Gel buffer may run down the outside of a lamp housing, and one wall of that housing carries a live mains inlet with its plug. A cover above them has to keep the liquid off.

Datum: the inlet's centre on the wall's outer face, seen from outside; x right, z up, y out from the wall.

- The wall is 1.5 mm mild steel, coated after the cover is on.
- Inlet bezel: x = ±15.5, z = ±17, 3 proud.
- Plug body: x = -14 to 26, z up to 15.5, y up to 23. Its cord leaves to the right, with a sleeve to x = 44, and climbs to a clip on the wall, which it passes at x = 94.5, z = 17.5.
- The plug goes in from behind and must come out by hand.
- A window frame's skirt hangs down to z = 58. The cabinet's back is 50 away.
- Spills up to 0.25 litre, also 70% ethanol; no other load.
- 300 a year.

The liquid comes down the wall, so the joint with the wall matters most. I make the hood from 1.5 mm DC01, like the wall, so that its straight rear edge can be seam-welded and then coated with the housing. Screws would leave a gap to seal.

It is 90 mm wide and 32 deep, with its top at z = 32. Sideways it runs from x = -30 to 60, which is 16 mm past the plug on the left and past the cord's sleeve on the right. It reaches 9 mm further out than the plug.

Lips 10 mm deep hang from the front and both sides, so drops fall from their edges and don't creep back underneath. They end at z = 22, 5 mm above the inlet's bezel, which leaves the plug free to be pulled straight out. The front corners are left open for the bends.

The side lips and their bends are 29 mm long, so that they reach the wall, and the weld runs on down their rear edges. At 26 mm, the length of the front lip's distance from the wall less a bend at each end, they would stop 3 mm short: liquid running down the wall could get round the ends of the weld there and creep along the underside to the inlet.

The hood doesn't keep the cord dry. Past x = 60 the cord lies in the open, and with the clip at z = 17.5 it slopes down to the plug, so liquid that meets it runs on to the plug. A longer hood wouldn't cure that, as the cord comes down to the clip from above. I therefore ask the housing's designer to move the clip down until the cord passes it at z = -15, about 20 mm below where it leaves the plug, so that the drops fall from the cord's lowest point. The clip must also be turned over, with its screw above the cord, or the screw's nut would land in the bend at the housing's floor. Between the plug's sleeve and the clip 65 mm of cord must hang, as the two are about 60 mm apart when the plug is pulled out. The hood suits either place of the clip, but until the clip is moved, the plug isn't safe from liquid on the cord.

The model below doesn't show the weld, the clip or the cord.

The model, in FreeCAD:

```python
"""Drip hood. Seam-welded to the lamp housing's wall, over the inlet and its plug.

Drawn upside down: z points down, and y out from the wall. The origin is the middle
of the top face, at x = 15, y = 16, z = 32 from the inlet's centre.
"""

import FreeCAD as App
import Part
from FreeCAD import Vector

SHEET = 1.5
HOOD = (90, 32, 10)
RIGHT = Vector(1, 0, 0)
UP = Vector(0, 0, 1)


def bend(length, t):
    """The curved metal of a bend that starts on the x axis and runs toward +y."""
    x = length / 2
    profile = Part.Face(Part.makePolygon([
        Vector(-x, 0, 0),
        Vector(-x, 0, t),
        Vector(x, 0, t),
        Vector(x, 0, 0),
        Vector(-x, 0, 0),
    ]))
    return profile.revolve(Vector(0, 0, 2 * t), RIGHT, 90)


def tray(w, d, t, **flanges):
    """A sheet of w x d outside, with flanges (height, length) folded up at its edges N, S, E and W, each centred on the flat."""
    lost = {side: 2 * t * (side in flanges) for side in "NSEW"}
    flat_w, flat_d = w - lost["E"] - lost["W"], d - lost["N"] - lost["S"]
    sheet = Part.makeBox(flat_w, flat_d, t, Vector(lost["W"] - w / 2, lost["S"] - d / 2, 0))
    folds = []
    for side, (height, length) in flanges.items():
        if side in "NS":
            reach, middle = d, Vector((lost["W"] - lost["E"]) / 2, 0, 0)
        else:
            reach, middle = w, Vector(0, (lost["S"] - lost["N"]) / 2, 0)
        turn = App.Placement(middle, App.Rotation(UP, 90 * "NWSE".index(side)))
        edge = turn * App.Placement(Vector(0, reach / 2 - 2 * t, 0), App.Rotation())
        wall = Part.makeBox(length, t, height - 2 * t, Vector(-length / 2, t, 2 * t))
        folds += [part.transformed(edge.toMatrix()) for part in (bend(length, t), wall)]
    return sheet.multiFuse(folds).removeSplitter()


width, depth, lip = HOOD
side = (lip, depth - 2 * SHEET)  # from the front bend to the wall, and welded to it

result = tray(width, depth, SHEET, N=(lip, width - 4 * SHEET), E=side, W=side)
Part.show(result)
```
